A toy penguin docks backwards on two prongs that also carry its charging current. Design both prongs as one piece. R is the distance behind the outer face of the gearbox's rear wall; heights are from the table; mm.
- Gearbox wall: 1.2 thick, split on the centre line, with a slot 2 wide from height 14.75 to 25.35. The piece is trapped when the halves close.
- Body openings: 5.8 wide, heights 14.3–25.5, centred 7.4 either side.
- Dock: ports 6.2 wide at the same heights and centres, front at R 8.7, end stop at R 19.3.
- Contacts: a strip 3.1 × 0.3 lies under each prong, pushed up by a spring, at R 14.9 when docked. At the root it climbs the prong and hooks over its top; at R 17.4 its other end turns 3 up into the prong. No strip end may be exposed.
- A child's shove: 20 N, shared by both.
- 60,000 a year.

Each prong is 5.6 mm wide and runs from height 14.8 to 25.3. That leaves 0.3 mm on each side in the port, and 0.2 under the strip.

For holding there is a T-shaped tongue. Its 8 mm head lies inside the gearbox and a bridge joins the prongs outside, with 1.5 mm between them for the 1.2 mm wall. The shove goes through the bridge into the wall.

Solid prongs would sink in moulding. Three rooms open from below leave walls of about 1.15 mm, and the strip lies against the two walls between the rooms. The docked spring presses 2.2 mm behind the second wall, under the last room; the strip's own stiffness carries that short overhang. The strip's end turns up into the last room, and a toe 0.3 mm deep at the tip guards it. A groove 0.35 deep at each root lets the gearbox wall trap the strip.

The tip's upper edge is rounded to 1 mm to find the port. ABS insulates the two strips, and the piece moulds straight up and down.

CAD program (CadQuery, mm):

```python
"""Plug. x = R + 16.2; z is the height above the table."""

import math
import cadquery as cq

FINE_DRAFT = 0.6
RUN = 0.2
SLIP = 0.1
CORNER = 0.6
LEFT = -1
RIGHT = 1
BOX_WALL = 1.2
BOX_REAR = 16.2
PRONG_Y, PRONG_W, PRONG_Z, PRONG_TIP, PRONG_WALL, PRONG_NOSE = 7.4, 5.6, (14.8, 25.3), 35.5, 1.15, 1.0
TOE_X = PRONG_TIP - PRONG_WALL
PLUG_X, BRIDGE_T = BOX_REAR + 0.15, PRONG_WALL + 0.3
STRIP_T = 0.3
STRIP_W = 3.1
PRONG_ROOMS, STRIP_GROOVE = [(17.9, 22.3), (23.4, 27.8), (28.9, TOE_X)], 0.35


def hollow(plan, depth):
    """The room inside a moulding: the plan drawn that way with draft, and rounded where the walls meet the floor."""
    return plan.extrude(depth, taper=FINE_DRAFT).faces(">Z").edges().fillet(CORNER)


def make_plug():
    height, head_x = PRONG_Z[1] - PRONG_Z[0], BOX_REAR - BOX_WALL - 0.15
    base = cq.Workplane("XY", origin=(0, 0, PRONG_Z[0]))
    inner, outer = PRONG_Y - PRONG_W / 2, PRONG_Y + PRONG_W / 2
    neck = (PRONG_WALL + 0.3) / 2
    half = [
        (PLUG_X + BRIDGE_T, inner),
        (PRONG_TIP, inner),
        (PRONG_TIP, outer),
        (PLUG_X, outer),
        (PLUG_X, neck),  # bridge and T-shaped tongue
        (head_x, neck),
        (head_x, 4),
        (head_x - PRONG_WALL - 0.2, 4),
    ]
    outline = half + [(x, -y) for x, y in reversed(half)]
    plan = cq.Sketch().polygon(outline + outline[:1]).vertices().fillet(CORNER - SLIP)
    plug = base.placeSketch(plan).extrude(height, taper=FINE_DRAFT)

    toes = (  # toes guard the strips' ends
        base.pushPoints([((TOE_X + PRONG_TIP) / 2, y * PRONG_Y) for y in (LEFT, RIGHT)])
        .rect(PRONG_TIP - TOE_X, PRONG_W)
        .extrude(-STRIP_T)
        .edges("|Z and >X")
        .fillet(CORNER - SLIP)
    )
    plug = plug.union(toes)

    nose = (
        cq.Workplane("XZ")
        .moveTo(PRONG_TIP, PRONG_Z[1])
        .rect(2 * PRONG_NOSE, 2 * PRONG_NOSE)
        .extrude(12, both=True)
    )
    rounding = (
        cq.Workplane("XZ")
        .moveTo(PRONG_TIP - PRONG_NOSE, PRONG_Z[1] - PRONG_NOSE)
        .circle(PRONG_NOSE + 0.01)
        .extrude(13, both=True)
    )
    plug = plug.cut(nose.cut(rounding))

    for front, rear in PRONG_ROOMS:  # three rooms in each prong; the walls between them back its strip
        room = cq.Sketch().rect(rear - front, STRIP_W + RUN).vertices().fillet(CORNER + RUN)
        for y in (LEFT, RIGHT):
            place = cq.Workplane("XY", origin=((front + rear) / 2, y * PRONG_Y, PRONG_Z[0]))
            plug = plug.cut(hollow(place.placeSketch(room), height - PRONG_WALL))

    spread = 2 * height * math.tan(math.radians(FINE_DRAFT))
    for y in (LEFT, RIGHT):  # grooves in which the gearbox's rear wall traps the strips
        groove = (
            cq.Workplane("XY", origin=(PLUG_X, y * PRONG_Y, PRONG_Z[0]))
            .rect(2 * STRIP_GROOVE, STRIP_W + RUN)
            .workplane(offset=height)
            .rect(2 * STRIP_GROOVE + spread, STRIP_W + RUN + spread)
            .loft()
        )
        plug = plug.cut(groove)
    return plug


result = make_plug()
```
